Design the seat between a lift motor and the boom of a vertical-take-off drone; with four motors a craft we use 240 a year. Everything is measured from the motor's axis, x along the boom. The motor's flat base has four M4 threads on a 50 mm circle, at 45 degrees to x, and can only be screwed from below. Its leads leave downward at y ±18, 34 mm from the axis on the side away from the wing, through two bushes that need 13 mm holes. Two saddles carry the seat, each 12 mm thick and centred at x ±63, with M4 threads at y ±20.5 screwed from above. The boom's tube runs 6 mm under the saddles' tops. Thrust reaches 200 N upward and torque 8.8 N m. It works outdoors in rain and dust, at either end of the boom.

Thrust bends the seat between its saddles. Half of it, 100 N, acts 45 mm inside each row of saddle screws, which makes 4.5 N m. At the middle, where a 32 mm hole leaves 30 mm of width, 4 mm of 6061-T6 sees 57 MPa, about a fifth of its yield.

So it is a flat plate, 140 x 62 x 4, laser-cut and anodised. The motor's screw holes are countersunk from below, so the heads stay within the plate and clear of the tube. The saddle holes are plain, 4.5 mm.

There are four 13 mm lead holes although the bushes fill only two: the plate is then symmetrical and fits either end of a boom, either way round. Two windows, 16 x 24, lie near the saddles, and the corners are R7.

The model, in CadQuery:

```python
"""Motor plate."""

import cadquery as cq

CLEAR = {3: 3.4, 4: 4.5, 5: 5.5, 6: 6.6}
SADDLE_X = 63
SADDLE_Y = 20.5
MOTOR_PLATE_T, LEAD_HOLE = 4, (34, 18, 13)
MOTOR_PCD = 50
SINK_D = 9

windows = (
    cq.Workplane("XY")
    .rarray(2 * (SADDLE_X - 6), 1, 2, 1)
    .rect(16, 24)
    .extrude(MOTOR_PLATE_T)
    .edges("|Z")
    .fillet(6)
)

seat_plate = (
    cq.Workplane("XY")
    .rect(2 * SADDLE_X + 14, 62)
    .extrude(MOTOR_PLATE_T)
    .edges("|Z")
    .fillet(7)
    .cut(windows)
    .faces(">Z")
    .workplane(origin=(0, 0, 0))
    .hole(32)
    .rarray(2 * LEAD_HOLE[0], 2 * LEAD_HOLE[1], 2, 2)
    .hole(LEAD_HOLE[2])
    .rarray(2 * SADDLE_X, 2 * SADDLE_Y, 2, 2)
    .hole(CLEAR[4])
    .faces("<Z")
    .workplane(origin=(0, 0, 0))
    .polarArray(MOTOR_PCD / 2, 45, 360, 4)
    .cskHole(CLEAR[4], SINK_D, 90)
)

result = seat_plate
```
